Design the rotor-side half of a folding joint in a drone's arm. Taking the face where the halves butt as datum, its partner is a fork with a 12.2 mm slot, which holds an upright 5 mm pin in that face, 17 mm beside the arm's axis, and the arm swings 130° to that side, where the fork is cut off 22 mm from the axis as far as 10.7 mm behind the face, the depth of its slot, and has a 53 mm collar from 15.5 to 20.5 mm behind the face; the carbon tube, 40 mm outside, starts 15 mm beyond the face and has a 3.1 mm hole on top at 60 mm. A locking sleeve bored 49 mm pulls this half home with an inner 45° cone that narrows to 44.3 mm between 22 and 24 mm beyond the face, and once undone it must slide 43 mm further out. Thrust is 150 N at 363 mm, wires in a 12 mm bundle pass through, spray wets the joint, and output is 1,200 a year.

The sleeve sets the outside: a land 48.4 mm in diameter and 22 mm long runs in its 49 mm bore, a 45° cone meets the sleeve's cone, and behind it everything stays at 44 mm so that the 44.3 mm lip slides over. That rules out a clamp lug, so the tube is bonded instead.

The bore is 40.1 mm and 60 mm deep. The 52 N m at the tube's end become a couple of about 1.3 kN over two thirds of that length, roughly 1 MPa on the glue. An M3 hole on top takes a set screw that stands in the tube's hole, sets the pin upright and lies below the surface.

I turn and bore it from 6061-T6 in one chucking, then mill the tongue, 12 mm wide, with a 5 mm radius round the pin. Beside the tongue the face is cut back 10.7 mm to let the arm swing, and a flat on the land clears the fork's collar when the arm is folded. A 30 mm window passes the wires. Hard anodising keeps aluminium and carbon apart.

The part in CadQuery (millimetres):

```python
"""Outer hinge. The tongue of the fold, bonded on the outer tube; the flat on its land clears the fork's collar.

z runs outward along the arm from the butting face, -x is up, and the arm folds toward +y.
"""

import math
import cadquery as cq

FOLD_ANGLE = 130
TUBE_D = 40
SEAT_PLAY = 0.1  # of the tubes in their sockets, before these are pinched or bonded
DOWEL_SCREW_D, DOWEL_SCREW_L = 3, 4
SOCKET_R = 22
TUBE_STOP = 15
OUTER_L = 75
LAND_R, LAND_L = 24.2, 22  # the land ends in a 45 degree cone, on which the sleeve centres and draws
PIN_D = 5
PIN_Y = 17
KNUCKLE_R = 5
TONGUE_W = 12
RELIEF_Y = 6
RELIEF_L = round(KNUCKLE_R / math.tan(math.radians(90 - FOLD_ANGLE / 2)), 1)  # its edge, 10.7 from the pin, is the folded stop
WINDOW_D, WINDOW_Y, WINDOW_EDGE = 30, -4, 1
SET_SCREW_Z = 60

BORE_R, SOCKET_LEAD = (TUBE_D + SEAT_PLAY) / 2, 0.5
CONE_END = LAND_L + LAND_R - SOCKET_R

OUTER_OUTSIDE = [(LAND_R, LAND_L), (SOCKET_R, CONE_END), (SOCKET_R, OUTER_L - SOCKET_LEAD), (SOCKET_R - SOCKET_LEAD, OUTER_L)]

body = (
    cq.Workplane("XZ")
    .polyline([(0, 0), (LAND_R, 0), *OUTER_OUTSIDE, (BORE_R + SOCKET_LEAD, OUTER_L), (BORE_R, OUTER_L - SOCKET_LEAD), (BORE_R, TUBE_STOP), (0, TUBE_STOP)])
    .close()
    .revolve(360, (0, 0, 0), (0, 1, 0))
)

# The round-topped rib that carries the pin, standing out of a butting face.
knuckle = (
    cq.Workplane("YZ", origin=(0, PIN_Y, 0))
    .circle(KNUCKLE_R)
    .extrude(LAND_R, both=True)
    .intersect(cq.Workplane("XY").circle(LAND_R).extrude(-2 * KNUCKLE_R))
)

relief_base = cq.Workplane("XY", origin=(0, RELIEF_Y, -KNUCKLE_R))
relief = relief_base.box(
    2 * LAND_R, LAND_R, KNUCKLE_R + RELIEF_L, centered=(True, False, False)
).cut(
    cq.Workplane("XY", origin=(0, RELIEF_Y, -KNUCKLE_R)).box(
        TONGUE_W, PIN_Y + KNUCKLE_R - RELIEF_Y, KNUCKLE_R + RELIEF_L, centered=(True, False, False)
    )
)

flat = cq.Workplane("XY", origin=(0, PIN_Y + KNUCKLE_R, 0)).box(
    2 * LAND_R, LAND_R, CONE_END, centered=(True, False, False)
)

wire_window = (
    cq.Workplane("XZ", origin=(0, WINDOW_Y, 0))
    .polyline([(0, 0), (WINDOW_D / 2 + WINDOW_EDGE, 0), (WINDOW_D / 2, WINDOW_EDGE), (WINDOW_D / 2, TUBE_STOP), (0, TUBE_STOP)])
    .close()
    .revolve(360, (0, 0, 0), (0, 1, 0))
)

pin_hole = cq.Workplane("YZ", origin=(0, PIN_Y, 0)).circle(PIN_D / 2).extrude(LAND_R, both=True)

set_screw_hole = (
    cq.Workplane("YZ", origin=(-SOCKET_R, 0, SET_SCREW_Z))
    .circle(DOWEL_SCREW_D / 2)
    .extrude(DOWEL_SCREW_L)
)

tongue = (
    body.union(knuckle)
    .cut(relief)
    .cut(flat)
    .cut(wire_window)
    .cut(pin_hole)
    .cut(set_screw_hole)
)

result = tongue
```
